A window cleaning robot blows about 1 litre of air a second out through an opening in each flank, and this visible trim fills one opening and gives fingers a hold to lift half of 1.3 kg. Take x along the robot, y outwards and z up from the glass, with the origin at the robot's centre: the opening is 88 mm wide, flat at z = 66.5, with upright ends to z = 73.7 and an arch up to z = 79.1, and it narrows by 0.3 mm a side over 19 mm inwards. The wall around it is hollow in plan (radius 207 mm), stands at y = 32.7 on a ledge at z = 65.5 and leans back 12°; a land behind each end of the opening has its rear face at y = 30.5, and nothing may reach inside y = 20. It works outdoors up to 40 °C, and 120,000 are needed a year.

The part must pass air, look finished and take a finger's pull, so one ABS moulding does all three.

A 1.2 mm flange follows the hollow wall and laps the opening by at least 1 mm at the ends, which hides the 0.15 mm of play. It stops 0.1 mm above the ledge.

Behind the flange the face sinks into a dish of about 100 mm radius. The dish is deepest, over 4 mm, under the upper lip, where fingertips pull.

Five slots, each 1.8 mm wide, fan out across the dish. Together they open about 68 mm², so 1 litre a second leaves at 15 m/s. Narrow slots keep fingers away from the fan side.

Each end carries a sprung arm with a barb that catches about 0.5 mm behind its land, so the insert pushes in from outside without screws. The mould opens along y, and two slides form the backs of the barbs.

The model, in CadQuery:

```python
"""Vent insert."""

import math
import cadquery as cq

LEDGE_Z = 65.5
WAIST = 32.7
FLANK_R = 207
FLANK_LEAN = 12
VENT_FOOT, VENT_HALF, VENT_SHOULDER_Z, VENT_TOP_Z = 45, 46.5, 74.3, 80
TRIM_T, TRIM_LAP, TRIM_PLAY = 1.2, 1, 0.15
HOLLOW_R, HOLLOW_DEPTH = 100, 5
SLOTS, SLOT_W, SLOT_FOOT_PITCH, SLOT_TOP_PITCH, SLOT_Z = 5, 1.8, 7.6, 9, (68.9, 76)
VENT_HOOK_Y, VENT_HOOK_Z, BARB = 30.5, (68, 72), 0.5


def tan(degrees):
    return math.tan(math.radians(degrees))


def arch(foot, half, bottom, shoulder, top, inset, corner):
    """The outline of an insert: flat below, arched above."""
    wire = (
        cq.Workplane("XY")
        .moveTo(inset - half, shoulder - inset)
        .lineTo(inset - foot, bottom)
        .lineTo(foot - inset, bottom)
        .lineTo(half - inset, shoulder - inset)
        .threePointArc((0, top - inset), (inset - half, shoulder - inset))
        .close()
        .val()
    )
    return cq.Sketch().face(wire).vertices().fillet(corner).reset()


VENT_PLANE = cq.Plane(origin=(0, 45, 0), xDir=(-1, 0, 0), normal=(0, 1, 0))
VENT_END = VENT_FOOT - TRIM_LAP


def vent_passage(inset, depth=23):
    """The opening for a vent insert, less an inset."""
    near, far = (
        arch(VENT_END, VENT_END, LEDGE_Z + TRIM_LAP + k, VENT_SHOULDER_Z - TRIM_LAP + 0.4, VENT_TOP_Z - TRIM_LAP + 0.1, k, 0.8)
        for k in (inset - 0.1, inset + 0.2)
    )
    return (
        cq.Workplane(VENT_PLANE)
        .placeSketch(near, far.moved(cq.Location((0, 0, -depth))))
        .loft(ruled=True)
    )


def before_flank(offset):
    """All that stands more than offset in front of the +y flank."""
    foot = FLANK_R - offset / math.cos(math.radians(FLANK_LEAN))
    profile = [
        (foot - 60, LEDGE_Z - 30),
        (foot - 30 * tan(FLANK_LEAN), LEDGE_Z - 30),
        (foot + 35 * tan(FLANK_LEAN), LEDGE_Z + 35),
        (foot - 60, LEDGE_Z + 35),
    ]
    return (
        cq.Workplane("XZ", origin=(0, WAIST + FLANK_R, 0))
        .polyline(profile)
        .close()
        .revolve(360, (0, 0, 0), (0, 1, 0))
    )


def finger_hollow(offset):
    """The dish in a vent insert, deepest under its upper lip."""
    face = HOLLOW_R + offset
    low = (face - 2.4 + 0.5 * offset, LEDGE_Z - offset * 0.2)
    high = (face + HOLLOW_DEPTH + 2.8, VENT_TOP_Z + 0.5)
    return (
        cq.Workplane("XZ", origin=(0, WAIST + TRIM_T + HOLLOW_R, 0))
        .moveTo(*low)
        .threePointArc((face + 4.3 + 0.15 * offset, 71), high)
        .lineTo(face - 20, high[1])
        .lineTo(face - 20, low[1])
        .close()
        .revolve(360, (0, 0, 0), (0, 1, 0))
    )


def make_vent_insert():
    flange = (
        cq.Workplane(VENT_PLANE)
        .placeSketch(arch(VENT_FOOT, VENT_HALF, LEDGE_Z + 0.1, VENT_SHOULDER_Z, VENT_TOP_Z, 0, 1.8))
        .extrude(-20)
        .intersect(before_flank(0))
    )
    hollow = finger_hollow(0).intersect(vent_passage(TRIM_PLAY + 1.1))
    x, low, high = VENT_END - TRIM_PLAY - 0.1, *VENT_HOOK_Z
    hook = (
        cq.Workplane("XY", origin=(0, 0, low))
        .polyline([
            (x, 37.3),
            (x - 1.2, 37.3),
            (x - 1.05, VENT_HOOK_Y - 2),
            (x - 0.1, VENT_HOOK_Y - 2),
            (x + BARB + 0.1, VENT_HOOK_Y - 0.5),
            (x + BARB + 0.1, VENT_HOOK_Y - 0.1),
            (x - 0.05, VENT_HOOK_Y - 0.1),
        ])
        .close()
        .extrude(high - low)
    )
    body = (
        finger_hollow(TRIM_T)
        .intersect(vent_passage(TRIM_PLAY))
        .union(flange)
        .union(hook)
        .union(hook.mirror("YZ"))
        .cut(before_flank(TRIM_T))
        .cut(hollow)
    )
    for k in range(-(SLOTS // 2), SLOTS - SLOTS // 2):
        foot = cq.Vector(k * SLOT_FOOT_PITCH, SLOT_Z[0])
        top = cq.Vector(k * SLOT_TOP_PITCH, SLOT_Z[1] - 0.9 - 0.2 * k**2)
        middle, run = (foot + top) / 2, top - foot
        slot = (
            cq.Workplane(VENT_PLANE)
            .pushPoints([(middle.x, middle.y)])
            .slot2D(run.Length + SLOT_W, SLOT_W, math.degrees(math.atan2(run.y, run.x)))
            .extrude(-25)
        )
        body = body.cut(slot)
    return body


result = make_vent_insert()
```
